- Purpose: radial bearing for the upright spindle of a record turntable, which must run without audible noise.
- Datum: top face of the bearing housing; heights are positive upward.
- Housing: aluminium, 28 mm outside, with a 20 mm bore from the datum down to -37 mm.
- Spindle: hardened and ground, 13.96 mm in diameter from -31.5 to +5 mm.
- A closing cap's top face is at -33 mm. The rotor turns above, with a roof at +5 mm and a 32 mm bore round the housing.
- Speed 33⅓ or 45 rpm; side load up to 50 N when a record or platter is handled. The weight is carried elsewhere.
- The spindle stands in oil, and oil that climbs must not run over the deck.
- 200 a year.

A plain oiled sleeve has no rolling elements to make noise. At 45 rpm the surface speed is only 33 mm/s, and 50 N over 14 x 32 mm is 0.11 MPa on average. Phosphor bronze also bears the higher pressure at the ends when the push comes from above.

The 14 mm bore gives 0.04 mm of play. The body reaches 32 mm down, leaving 1 mm to the cap, because length limits how far the spindle can lean.

The outside is 20.04 mm for a press fit, with a chamfer to start it. Pressing closes the bore a little, so its last cut is best taken afterwards. A 24 mm lip stops the sleeve on the housing and leaves 2 mm below the rotor. A recess in the lip, 19 mm across and 1.5 mm deep, catches rising oil and returns it to the bore.

The model, in OpenSCAD:

```openscad
// Bearing sleeve.

$fn = 96;

PRESS = 0.04;
JOURNAL_D = 14;
SLEEVE_D = 20;
SLEEVE_L = 32;
SLEEVE_LIP = 3;

d = SLEEVE_D + PRESS;

// the recess in its lip catches the oil
module sleeve() {
    rotate_extrude()
        polygon([
            [JOURNAL_D / 2, -SLEEVE_L],
            [d / 2 - 0.5, -SLEEVE_L],
            [d / 2, -SLEEVE_L + 0.5],
            [d / 2, 0],
            [24 / 2, 0],
            [24 / 2, SLEEVE_LIP - 0.3],
            [24 / 2 - 0.3, SLEEVE_LIP],
            [19 / 2, SLEEVE_LIP],
            [19 / 2, 1.5],
            [JOURNAL_D / 2 + 0.5, 1.5],
            [JOURNAL_D / 2, 1.5 - 0.5]
        ]);
}

sleeve();
```
